The arm carries a dispenser's nozzle cradle out from a vertical ball carriage, through a wall and a cover. Datum: the carriage's centre; x forwards, z up, arm raised. From here the carriage also shifts up to 9 mm forwards and 1 mm back.

- Carriage: 27 mm wide, M3 threads at ±10, ±10. The arm must be squared to its front side, at x 13.5.
- Wall, x 38 to 46: its slot leaves z -17 to 17 free for the arm, and is 11 mm wide.
- Cover, from about x 77: slot 5 mm wide, with z -32 to 29 free.
- Cradle: flat back, x 93.5 to 184.5, z -28 to -8, held by two M3 thumb screws at x 113 and 165, z -19.
- Sideways: the cradle's back lies 3 mm out from the carriage's mounting face, and both slots are centred between the two.
- Lift sensor: a fork behind the wall, x 31 to 38, in line with the slots. Its gap is 5 mm wide, z 8 to 17, and open below; the top edge of the raised arm must enter it.

If the nozzles hit a plate, the lift pushes with 100 N at x 139, 11.5 mm beside the cradle's back, before it stalls. Reagent may splash the arm. We need 300 a year.

The load is vertical and the slots are narrow, so a plate on edge suits both. Stainless 304, 3 mm thick, stands splashes bare and leaves 1 mm a side in the cover's slot. It is laser-cut flat, then reamed for its pins.

The wall only allows z -17 to 17, but the cradle's screws sit at z -19. The arm therefore has a neck 30 mm high through the wall and steps down in front of it to a bar 21 mm high, centred on the screws.

At the carriage, 100 N x 124 mm works on the neck, weakened by two pin holes: about 35 MPa. The sideways offset twists the bar with 1.3 Nm, or 23 MPa in shear. Both are far below yield.

Two 3 mm pins, 17 mm apart, rest against the carriage's front side and square the arm, so the four clearance holes need not.

The model, in OpenSCAD:

```openscad
// Lift arm. Sizes are places in the machine: x runs backwards, and the carriage's centre is at x 217, z 180.
// The finished part's origin is at the cradle's underside, 11.5 mm beside its back: 139 mm in front of the carriage's centre and 28 mm below it.

$fn = 96;

eps = 0.01;
clear_3 = 3.4;  // clearance hole for M3
press = 0.02;
lip_x = 140;
block_w = 27;
long_holes = [for (x = [-10, 10], y = [-10, 10]) [x, y]];
datum_d = 3;
lift_x = 217;
lift_z = 180;
arm_y = 8.5;
arm_t = 3;
arm_tip = 44;
arm_bar = [150.5, 171.5];
arm_neck = [165, 195];
cradle_at = [78, -3, 152];
thumb_screws = [for (x = [-26, 26]) [x, 9]];
arm_datums = [for (z = [-11, 6]) [-(block_w + datum_d) / 2, z]];

end = lift_x + 15;
crest = [128.5, arm_neck[1]];

// Corners of the side view: x, z, fillet radius
side_corners = [
    [arm_tip, arm_bar[0], 2],
    [lip_x, arm_bar[0], 2],
    [lip_x, arm_neck[0] - 5, 2],
    [lip_x + 5, arm_neck[0], 2],
    [end, arm_neck[0], 2],
    [end, arm_neck[1], 2],
    [crest[0], crest[1], 14],
    [123, arm_bar[1], 2],
    [arm_tip, arm_bar[1], 2]
];

function unit(v) = v / norm(v);

// The arc that rounds corner p, between its neighbours a and b, to radius r
function fillet(a, p, b, r) =
    let (
        u = unit(a - p),
        v = unit(b - p),
        half = acos(u * v) / 2,
        centre = p + unit(u + v) * r / sin(half),
        first = p + u * r / tan(half) - centre,
        start = atan2(first[1], first[0]),
        sweep = -sign(cross(u, v)) * (180 - 2 * half),
        steps = ceil($fn * abs(sweep) / 360)
    )
    [for (i = [0 : steps]) centre + r * [cos(start + sweep * i / steps), sin(start + sweep * i / steps)]];

function xy(c) = [c[0], c[1]];

module rounded_polygon(corners) {
    n = len(corners);
    polygon([
        for (i = [0 : n - 1])
            each fillet(xy(corners[(i + n - 1) % n]), xy(corners[i]), xy(corners[(i + 1) % n]), corners[i][2])
    ]);
}

module holes(points, d) {
    for (p = points)
        translate(p) circle(d = d);
}

module side() {
    difference() {
        rounded_polygon(side_corners);
        translate([lift_x, lift_z]) {
            holes(long_holes, clear_3);
            holes(arm_datums, datum_d - press);
        }
        translate([cradle_at[0], cradle_at[2]])
            holes(thumb_screws, 3.2);
    }
}

module arm() {
    translate([0, arm_y + arm_t, 0] - cradle_at)
        rotate([90, 0, 0])
            linear_extrude(arm_t)
                side();
}

arm();
```
